A filter funnel on a plain bottle is evacuated through its side. This fitting connects the pump hose to the port there and comes out for cleaning.

Port, measured inward from its 13 mm wide face:
- plain socket, 9.6 mm diameter (9.5 at the bottom), 4.5 mm deep;
- then an M7 × 1 thread, 14.4 mm long, opening into an air channel.

Other needs:
- Seal in the socket with a 7 × 1.5 mm silicone O-ring.
- Take hoses of 4, 6 and 8 mm bore.
- Air passage at least 2 mm in diameter.
- Survive 50 N sideways at the outer end.
- Stand out no more than 30 mm from the face.
- Autoclave at 121 °C; splashes of sample may reach it, so no metal.
- Tighten by fingers or spanner.

Quantity: 5,000 a year.

Steam, a side load and no metal point to PPSU, injection moulded. The core unscrews from the thread, so the O-ring's seat has no parting line. Two slides form the hexagon and the crests.

Three crests, 9.4, 7.2 and 5.2 mm, stretch the hoses by 18 to 30%. The fitting stands out 22 mm. Its bore is 2.2 mm at the narrowest, where the two pins meet.

The side load shapes the rest. At the root of the last step, 50 N × 6 mm / 7.76 mm³ = 39 MPa, against a yield of about 70. The thread's core alone would see 50 × 26.5 / 18.1 = 73 MPa. So a plain journal, 9.4 mm across and 2.5 mm long, bears in the socket, and the hexagon seats on the face. How much bending still reaches the thread is to be tested.

The O-ring sits on a 7.2 mm neck between thread and journal, where the socket squeezes it by about a fifth. The hexagon is 13 mm across flats, with its corners trimmed to 14 mm.

CAD program (CadQuery, mm):

```python
"""Hose barb. Z runs outward from the thread's inner end; the port's face lies at HEX_Z."""

import math

import cadquery as cq

DRAFT = 0.2  # length of the cone behind the thread, and rounding of the journal's inner edge
PLAY = 0.1
ROOT = 0.4  # fillet in inside corners
THREAD_D = 7
THREAD_L = 14
SOCKET_R = 4.8
SOCKET_DEPTH = 4.5
HEX_AF, HEX_CORNER_R, HEX_H, BARB_BORE_R, BARB_INLET_R = 13, 7, 4, 1.1, 1.5
GLAND_R = 3.6
GLAND_W = 2
CRESTS, CREST_L, CREST_NECK_L, CREST_LAND, CREST_RISE = (9.4, 7.2, 5.2), 6, 2, 0.5, 0.4
HEX_Z = THREAD_L + SOCKET_DEPTH
BARB_L = HEX_Z + HEX_H + len(CRESTS) * CREST_L
PINS_MEET = BARB_L - 10  # the bore narrows from both ends to here


def profile(*corners):
    """A face on XZ through corners (r, z) or (r, z, fillet radius)."""
    points = [c[:2] for c in corners]
    outline = cq.Sketch().polygon(points + points[:1])
    for r, z, radius in (c for c in corners if len(c) == 3):
        outline.vertices(cq.selectors.NearestToPointSelector((r, z, 0))).fillet(radius).reset()
    return cq.Workplane("XZ").placeSketch(outline)


shoulder, journal = THREAD_L + GLAND_W, SOCKET_R - PLAY
barb = (
    cq.Workplane("XY", origin=(0, 0, HEX_Z))
    .polygon(6, HEX_AF / math.cos(math.pi / 6))
    .extrude(HEX_H)
    .intersect(cq.Workplane("XY", origin=(0, 0, HEX_Z)).circle(HEX_CORNER_R).extrude(HEX_H))
)
# Thread, O-ring seat and journal
barb = barb.union(
    profile((0, 0), (THREAD_D / 2, 0), (THREAD_D / 2, THREAD_L), (GLAND_R, THREAD_L + DRAFT), (GLAND_R, shoulder, ROOT),
            (journal, shoulder, DRAFT), (journal, HEX_Z), (0, HEX_Z)).revolve(360, (0, 0, 0), (0, 1, 0))
)
for k, crest in enumerate(CRESTS):
    z = HEX_Z + HEX_H + k * CREST_L
    root, back = crest / 2 - CREST_RISE, z + CREST_NECK_L
    barb = barb.union(
        profile((0, z), (root, z), (root, back, ROOT / 2), (crest / 2, back), (crest / 2, back + CREST_LAND),
                (root, z + CREST_L), (0, z + CREST_L)).revolve(360, (0, 0, 0), (0, 1, 0))
    )
barb = barb.cut(
    profile((0, 0), (BARB_INLET_R, 0), (BARB_BORE_R, PINS_MEET), (BARB_BORE_R + PLAY, BARB_L), (0, BARB_L))
    .revolve(360, (0, 0, 0), (0, 1, 0))
)

result = barb
```
